- Hinge pin between two nylon links of a toy robot's track. Each car has 82, which makes 164,000 a year.
- Positions along the pin, from the link's outer face:
  - 0 to 1.5 mm: ear of the first link, bore 1.25 ±0.045 mm
  - 1.5 to 22.1 mm: barrels of the second link, bore 1.4 mm, which must turn, and two hubs of the first link, bore 1.17 mm
  - 22.1 to 23.6 mm: the far ear, same bore as the first.
- Nothing may stick out at the far face, which runs beside the car's wall.
- Pull 4.1 N at most from the motor; children also tug at the track.
- Must not creep out as the hinge works. Damp floors, wet cleaning.

At this number the pin should be made from wire with no turning: a heading machine forms the head in one blow, then the knurl and the point are rolled between flat dies. Stainless 304 stands wet cleaning.

The shank is 1.2 mm: 0.03 mm tight in the two hubs and 0.2 mm loose in the barrels. The hubs' grip alone isn't safe, because a moulded bore can come out large. So a straight knurl runs from 0.2 to 1.5 mm under the head and bites into the first ear. Over its crests it measures 1.33 ±0.016 mm. Against the ear's limits that is tight by 0.02 mm at least and 0.14 mm at most, so it holds with any pair of parts.

A head of 2 mm, 0.5 mm high and rounded, stops the pin at the outer face. The shank is 23.4 mm long and ends 0.2 mm inside the far face. Its last 0.6 mm tapers to 0.7 mm, to find the bores when the pin is pressed in.

The model, in OpenSCAD:

```openscad
// Track pin.

$fn = 96;

PIN_D = 1.2;
PIN_L = 23.4;
PIN_HEAD_D = 2;
PIN_HEAD_H = 0.5;
PIN_POINT_D = 0.7;
PIN_POINT_L = 0.6;
// the straight knurl, from under the head
KNURL_D = 1.33;
KNURL_FROM = 0.2;
KNURL_TO = 1.5;

module pin() {
    r = PIN_HEAD_H / 2;  // rounding of the head's top edge
    rotate_extrude()
        polygon(concat(
            [
                [0, -PIN_L],
                [PIN_POINT_D / 2, -PIN_L],
                [PIN_D / 2, -PIN_L + PIN_POINT_L],
                // over the knurl's crests
                [PIN_D / 2, -KNURL_TO],
                [KNURL_D / 2, -KNURL_TO],
                [KNURL_D / 2, -KNURL_FROM],
                [PIN_D / 2, -KNURL_FROM],
                [PIN_D / 2, 0],
                [PIN_HEAD_D / 2, 0]
            ],
            [for (i = [0 : 24])
                let (a = i * 90 / 24)
                [PIN_HEAD_D / 2 - r + r * cos(a), PIN_HEAD_H - r + r * sin(a)]],
            [[0, PIN_HEAD_H]]
        ));
}

pin();
```
